A welding torch hangs from this piece, which swings to suit the seam's radius and lets the torch tilt at its foot.

From the upper pivot, seen from the front:
- Upper pivot: a journal of 15.97 mm, standing 14 mm from a flat 74 mm disc. A screw with a 28 mm washer clamps this piece to the disc.
- Swing: 25° to the left. Two 5 mm pins in the disc, 30 mm from the pivot, lie 38° below and 63° above the line to the left; they must stop the swing.
- Lower pivot: 35 mm right, 310 mm down, for an M10 clamping screw. The torch clamp's face there is 32 × 40 mm.
- Tilt: 70°. A 5 mm pin on the clamp, 18.3 mm from this pivot and 35° left of straight down at the start, must be stopped at both ends.
- Torch and lead load either pivot with 7 N m.
- Heat and spatter; 12 a year.

Both pivots clamp flat faces, so a flat arm is right: S235 plate, 15 mm thick, laser cut. That is 1 mm more than the journal, so the washer presses on the arm and not on the journal's end.

The outline does the stopping. A tail, 32 mm wide, runs 36 mm to the left of the upper pivot; its lower edge meets one pin at rest and its upper edge the other after 25°. At the foot, the straight lower edge lies 12.5 mm below the pivot, where the tilting pin meets it from one side at 0° and from the other at 70°.

The shank is 25 mm wide and hangs 45 mm to the right of the upper pivot. Bent across its thin side, 7 N m gives 7,000 / 937 = 7.5 MPa. The foot widens toward the lower pivot, to back most of the torch clamp's face.

The pivot holes are reamed after cutting, 16 mm above and 10.1 mm below.

CAD program (CadQuery, mm):

```python
"""Drop arm."""

import cadquery as cq

CHAMFER = 0.5
HANGER_X = -33
TRIM_H = 32
ARM = 40
SWIVEL_Z = 1500
ARM_X = HANGER_X - TRIM_H - ARM / 2
SWIVEL_D = 16
DROP_T = 15
DROP_W = 25
DROP_X = -40
DROP_HEAD = 32
DROP_TAIL = 36
TORCH_X = -50
KNUCKLE_Z = 1190
CLAMP_W = 32
CLAMP_H = 40

shank, x, y = DROP_X - ARM_X, TORCH_X - ARM_X, KNUCKLE_Z - SWIVEL_Z
outline = [
    (-DROP_TAIL, DROP_HEAD / 2),
    (-DROP_TAIL, -DROP_HEAD / 2),
    (shank - DROP_W / 2, -DROP_HEAD / 2),
    (shank - DROP_W / 2, y + CLAMP_H / 2),
    (x - CLAMP_W / 2, y + CLAMP_H / 2),
    (x - CLAMP_W / 2, y - DROP_W / 2),
    (shank + DROP_W / 2, y - DROP_W / 2),
    (shank + DROP_W / 2, DROP_HEAD / 2),
]

result = (
    cq.Workplane("XY")
    .polyline(outline)
    .close()
    .extrude(DROP_T)
    .edges("|Z")
    .fillet(4)
    .faces(">Z")
    .workplane(origin=(0, 0, DROP_T))
    .pushPoints([(0, 0)])
    .cskHole(SWIVEL_D, SWIVEL_D + 2 * CHAMFER, 90)
    .pushPoints([(x, y)])
    .cskHole(10.1, 10.1 + 2 * CHAMFER, 90)
)
```
